A servo lies inside a thin wing or tail and must come out through the skin. Design the cover that carries it. 96 a year.

Datum: the control surface's hinge axis, x along it, y aft, z away from the servo's side, in mm.

1. The skin's outer face is at z -21. The opening runs x -46 to 14, y -124 to -58.
2. Four tapping screws 2.9 hold the cover from outside, at x -52 and 20, y -130 and -52.
3. The servo's shaft lies along x at y -100, z 0. The case is 20 high and runs from y -110.1 to -69.7.
4. Its ears rest on a face at x -15.5. Screws 2.9 are at y -114.65 and -65.15, z ±5.
5. Its arm, 48 long, 3 thick and tapering from 12 to 8 wide, points out through the cover at x 0 and swings 35° either way.
6. Stall torque is 5.9 N m, which gives 123 N at the arm.
7. The cover stands in the airstream.

The cover is also the servo's bracket, so unscrewing it brings out the whole drive. Two posts on a thin plate would need a mould or several joined pieces; sintered PA12 makes them in one, with no tool at 96 a year.

The plate is 84 x 90 and just under 2 mm thick at its rim, with a 0.8 mm chamfer towards the air. It lies on the skin with 0.06 mm left for paint.

The posts are 10 x 8.2 mm and rise beside the case to z 10, one for each ear. With half of 123 N each, 18 mm above the plate's pad, they bend at about 10 MPa, and the arm's sideways offset adds about 7. Together that is under half this nylon's strength. Pilots of 2.2 mm, 10 mm deep, take the ear screws.

A plate of 2 mm throughout would be too weak to hold the posts. At stall it would take about 1.9 N m at a post's foot: 61.5 N x 21 mm from the post, and 41 N x 15.5 mm from the cover's screws. That is 39 MPa if its full width shares the load, and about 100 over the 30 mm nearest the post, against some 48 for this nylon. So a pad inside the skin's opening, 1 mm clear of its edges, makes the plate 5 mm thick under the posts, which brings the 100 down to about 15. The thin rim takes only the screws' 41 N x 7 mm, also about 15 MPa over 30 mm. The pad rises to z -18, 8 mm short of the case, and adds nothing to the step in the airstream.

The arm leaves through a slot 50 x 6. At 35° the arm's edge reaches about 22 mm from the middle where it crosses the plate, so 25 mm clears it.

The model, in build123d:

```python
"""Servo hatch left."""

from functools import cache
from build123d import *

PAINT = 0.06  # room for the skin's paint under a hatch
PILOT, TAPPING_CLEAR = 2.2, 3.2  # for tapping screws 2.9
FLAT = 21
LINK = 100
POCKET_X, POCKET_Y, HATCH_RIM = (-46, 14), (-124, -58), 12
PAD, PAD_GAP = 3, 1  # the pad under the posts: its height above the skin's outer face, and its gap in the opening
POCKET_SCREWS = [(x, y) for x in (POCKET_X[0] - 6, POCKET_X[1] + 6) for y in (POCKET_Y[0] - 6, POCKET_Y[1] + 6)]
SERVO = (20, 40.4)
SERVO_AXIS = 10.1
SERVO_ARM_Z = 15.5
SERVO_HOLES = [(x, SERVO[1] / 2 - SERVO_AXIS + y) for x in (-5, 5) for y in (-24.75, 24.75)]


def block(x0, x1, y0, y1, z0, z1):
    return Solid.make_box(x1 - x0, y1 - y0, z1 - z0, Plane((x0, y0, z0)))


def window(x0, x1, y0, y1, radius=0):
    with BuildSketch() as sketch:
        with Locations(((x0 + x1) / 2, (y0 + y1) / 2)):
            RectangleRounded(abs(x1 - x0), y1 - y0, radius) if radius else Rectangle(abs(x1 - x0), y1 - y0)
    return sketch.sketch


SERVO_SEAT = Plane((-SERVO_ARM_Z, -LINK, 0), (0, 0, -1), (1, 0, 0)).location  # on the shaft, at the ears' face: x points out through the cover, z along the shaft


def pocket_rim(more):
    return window(POCKET_X[0] - more, POCKET_X[1] + more, POCKET_Y[0] - more, POCKET_Y[1] + more, 7)


@cache
def make_servo_hatch_left():
    front = -LINK - SERVO_AXIS
    with BuildPart() as hatch:
        extrude(Pos(0, 0, -FLAT - 2) * pocket_rim(HATCH_RIM), amount=2 - PAINT, dir=(0, 0, 1))
        chamfer(hatch.edges().group_by(Axis.Z)[0], 0.8)
        extrude(Pos(0, 0, -FLAT - 1) * pocket_rim(-PAD_GAP), amount=PAD + 1, dir=(0, 0, 1))  # stiffens the plate at the posts' feet
        for y in (front - 8.5, front + SERVO[1] + 0.3):
            add(block(-SERVO_ARM_Z - 10, -SERVO_ARM_Z, y, y + 8.2, -FLAT - 1, SERVO[0] / 2))
        with Locations(*[SERVO_SEAT * Pos(*p) for p in SERVO_HOLES]):
            Hole(PILOT / 2, 10)
        with BuildSketch():
            with Locations((0, -LINK)):
                SlotOverall(50, 6, rotation=90)  # for the arm
            with Locations(*POCKET_SCREWS):
                Circle(TAPPING_CLEAR / 2)
        extrude(amount=-2 * FLAT, mode=Mode.SUBTRACT)
    return hatch.part


result = make_servo_hatch_left()
```
